We need the fastener that holds a tool spindle together: it presses a thin flag, a belt pulley and the inner rings of two bearings against a shoulder on a hollow sleeve. The sleeve is threaded M50 x 1.5 and ends 8.5 above the flag. A tool's collar rests on that end, and a fixed plate with a 54 mm hole lies 1 higher still. A sensor 8 across stands beside the sleeve at radius 34.5, from 1 above the flag upwards. It is screwed into that plate, whose slots let it shift by 1 either way to tension the belt; towards slack, the sensor comes 0.8 nearer the sleeve. The spindle swings to and fro quickly, so the part must be tightened firmly, and it must come off again for a bearing change. Indoors, 240 a year.

The sensor's near side is at radius 30.5, so the outside diameter can't exceed 61; I take 60, which leaves 0.5. That rules out a standard slotted nut with its larger rim. The 0.5 holds with the belt tight: with the plate slid fully to slack, the sensor would overlap the ring by 0.3. So before the belt is slackened, the sensor must be screwed up by 8, clear of the ring's top.

The height is 8.5, flush with the sleeve's end. Any more would come in the way of the fixed plate, which covers the ring's rim only 1 mm above. At 1.5 pitch this still gives about five turns of thread.

With the plate so close, no hexagon or slots are possible on top. Four radial holes, 4 across and 3 deep, take a pin spanner from the side. They stop short of the thread in the 5 mm wall.

It is turned and threaded from hollow bar in free-cutting steel, so that face and thread are square to each other and the bearings are clamped evenly. Thin nickel keeps rust off.

CAD program (CadQuery, mm):

```python
"""Lock ring. M50 x 1.5, with holes for a pin spanner."""

import cadquery as cq

C_BEARING = (50, 65, 7)
RING_T = 8.5
RING_D = 60

ring = (
    cq.Workplane("XY")
    .circle(RING_D / 2)
    .extrude(RING_T)
    .edges("%CIRCLE")
    .chamfer(0.5)
    .faces(">Z")
    .workplane()
    .hole(C_BEARING[0])
)

pin_hole = cq.Workplane("YZ", origin=(RING_D / 2, 0, RING_T / 2)).circle(4 / 2).extrude(-3)
for angle in (0, 90, 180, 270):
    ring = ring.cut(pin_hole.rotate((0, 0, 0), (0, 0, 1), angle))

result = ring
```
